Resist flies off a 300 mm wafer at up to 6,000 rpm. I need a removable ring that catches it and sends it down into the bowl, not up at the lid or back onto the wafer.

Measure from the bowl's axis and from the top of its ledge. The bowl's wall is 228 mm in radius, and a sloping floor meets it 50 mm down. The ledge is flat from 232.5 mm outward, but a gasket starts at 240 mm. The wafer's top is 5.2 mm below the ledge. The lowest part of the shut lid over the ring is 13 mm above the ledge.

Operators reach past the wafer's edge and want 40 mm there. Liquid that lands on the ledge has to find its way into the bowl. The ring is lifted out by hand and wiped with acetone, PGMEA or isopropanol. Sixty a year.

HDPE stands all three solvents and is light to lift out. Sixty rings do not pay for a mould, so it is turned from a ring sawn out of plate.

The opening is 195 mm in radius, which leaves 45 mm beside the wafer. From there the underside slopes down and outward, 20 mm over 26 mm. Liquid leaving the wafer level meets it at about 202 mm radius and is turned downward. A flat underside would let it fly on to an upright wall and splash back.

Below the slope a 6 mm wall shields the bowl down to 43 mm below the ledge, 7 mm above the floor's edge. It clears the bowl by 1 mm, which centres the ring and still lets it lift.

A 3 mm flange rests on the ledge and ends at 237.5 mm, short of the gasket. Four round notches cut it back to the bowl's wall, so liquid on the ledge can run in.

The part in build123d (millimetres):

```python
"""Splash ring. Its sloping underside throws what leaves the wafer down into the bowl."""

from build123d import *

LEDGE_Z, BOWL_R = 288, 228
GASKET_IN = 240
SPLASH_OPEN, SPLASH_WALL, SPLASH_FOOT_Z = 195, 6, 245  # room round the wafer for fingers or a wand
SPLASH_NOTCH_R, SPLASH_NOTCHES = 10, 4  # they let liquid on the bowl's ledge past the ring's flange
UP = (Align.CENTER, Align.CENTER, Align.MIN)


def outline(points, plane=Plane.XY):
    """A closed outline through the points; a third number rounds that corner."""
    with BuildSketch(plane) as sketch:
        Polygon(*[point[:2] for point in points], align=None)
        for x, y, radius in [point for point in points if len(point) == 3]:
            fillet(sketch.vertices().sort_by_distance((x, y, 0))[0], radius)
    return sketch.sketch


def section(points, base=0):
    """Half the section of a round piece, as radius and height; the height `base` is the piece's origin."""
    return outline([(r, z - base, *corner) for r, z, *corner in points], Plane.XZ)


outer, flange, top = BOWL_R - 1, GASKET_IN - 2.5, LEDGE_Z + 3
with BuildPart() as splash:
    revolve(section([(SPLASH_OPEN, LEDGE_Z), (outer - SPLASH_WALL, LEDGE_Z - 20, 6), (outer - SPLASH_WALL, SPLASH_FOOT_Z), (outer, SPLASH_FOOT_Z, 1), (outer, LEDGE_Z),
                     (flange, LEDGE_Z), (flange, top, 1), (SPLASH_OPEN, top, 1)], LEDGE_Z), axis=Axis.Z)
    with PolarLocations(BOWL_R + SPLASH_NOTCH_R, SPLASH_NOTCHES):
        Cylinder(SPLASH_NOTCH_R, top - LEDGE_Z, align=UP, mode=Mode.SUBTRACT)

result = splash.part
```
